- Passes the force of five clamping knobs to rubber cushions on a plastic strip, which holds down the deck of a vibrating screen.
- Datum: the discharge wall; y runs back along the strip's middle.
- Knobs: y 95, 355, 615, 910 and 1205. Each is an M10 stud with a 90° cone point, 4 mm across at its tip, and pushes with 1.3 kN as set, or 2.5 kN if turned hard. The points must keep this part from creeping.
- Under each knob lies a cushion, 13 mm wide and 48 mm long.
- Strip: polyethylene, 20 mm wide, its full height from y 50 to 1273. Four spacers, 6 mm across and 8 mm high, stand on it at y 170, 490, 830 and 1130 under screw heads. This part floats between heads and strip, 1 mm above the strip when clamped.
- The strip grows 0.2 mm per metre and kelvin, between 20 and 35 °C.
- Wet with compound water; shaken at 24 Hz.
- Yearly need: 120.

A cone point would dig into rubber or polyethylene, so a metal bar has to spread its force over the cushion. Stainless 304 stands the compound water without paint, which the points would break through.

The bar is 20 x 5 mm and runs from y 50 to 1273, the strip's full-height length. Over a 48 mm cushion, 1,300 N bends it with 1,300 x 48 / 8 = 7,800 N mm. Beside the countersink 12 mm of width remains, or 12 x 5² / 6 = 50 mm³, which gives 156 N/mm², below the yield of about 210. A knob turned hard, to 2.5 kN, would take it to about 300, so the bar may bend there; to be tested.

Each point sits in a countersink 8 mm wide over a 4.5 mm hole. The tip hangs free in the hole, so the cone centres and locates the bar.

The first spacer has a round 6.6 mm hole. The others have slots with 5 mm of travel each way; over the 960 mm to the last one, the strip grows 0.96 x 0.2 x 15 = 2.9 mm. Outline and slots are laser cut, and the seats are drilled afterwards.

The part in CadQuery (millimetres):

```python
"""Pressure bar. Takes the knobs' force to the cushions on the strip. Their points sit in countersinks, so that it cannot creep"""

import cadquery as cq

CLEAR = {4: 4.5, 5: 5.5, 6: 6.6, 8: 9, 10: 11, 12: 13}  # clearance holes
LIP_START = 50
TRAY_FROM = 1278
GROWTH = 5  # room for the polyethylene to lengthen in warm water
STRIP_THICK = 20
STRIP_TO = TRAY_FROM - GROWTH
BAR_THICK = 5
BAR_SCREW_YS = (170, 490, 830, 1130)
POINT_SEAT_D = 8
BAR_SPACER = (4.3, 6, 8)
KNOB_YS = (95, 355, 615, 910, 1205)


def bar_blank():
    """Floats on the spacers of the strip's screws. The first locates the strip; the others ride in slots as it lengthens."""
    spacer_hole = CLEAR[BAR_SPACER[1]]
    return (
        cq.Workplane("XY", origin=(0, LIP_START, 0))
        .box(STRIP_THICK, STRIP_TO - LIP_START, BAR_THICK, centered=(True, False, False))
        .faces(">Z")
        .workplane(origin=(0, 0, 0))
        .pushPoints([(0, BAR_SCREW_YS[0])])
        .hole(spacer_hole)
        .faces(">Z")
        .workplane(origin=(0, 0, 0))
        .pushPoints([(0, y) for y in BAR_SCREW_YS[1:]])
        .slot2D(2 * GROWTH + spacer_hole, spacer_hole, 90)
        .cutThruAll()
    )


bar = (
    bar_blank()
    .faces(">Z")
    .workplane(origin=(0, 0, 0))
    .pushPoints([(0, y) for y in KNOB_YS])
    .cskHole(CLEAR[4], POINT_SEAT_D, 90)
)

result = bar
```
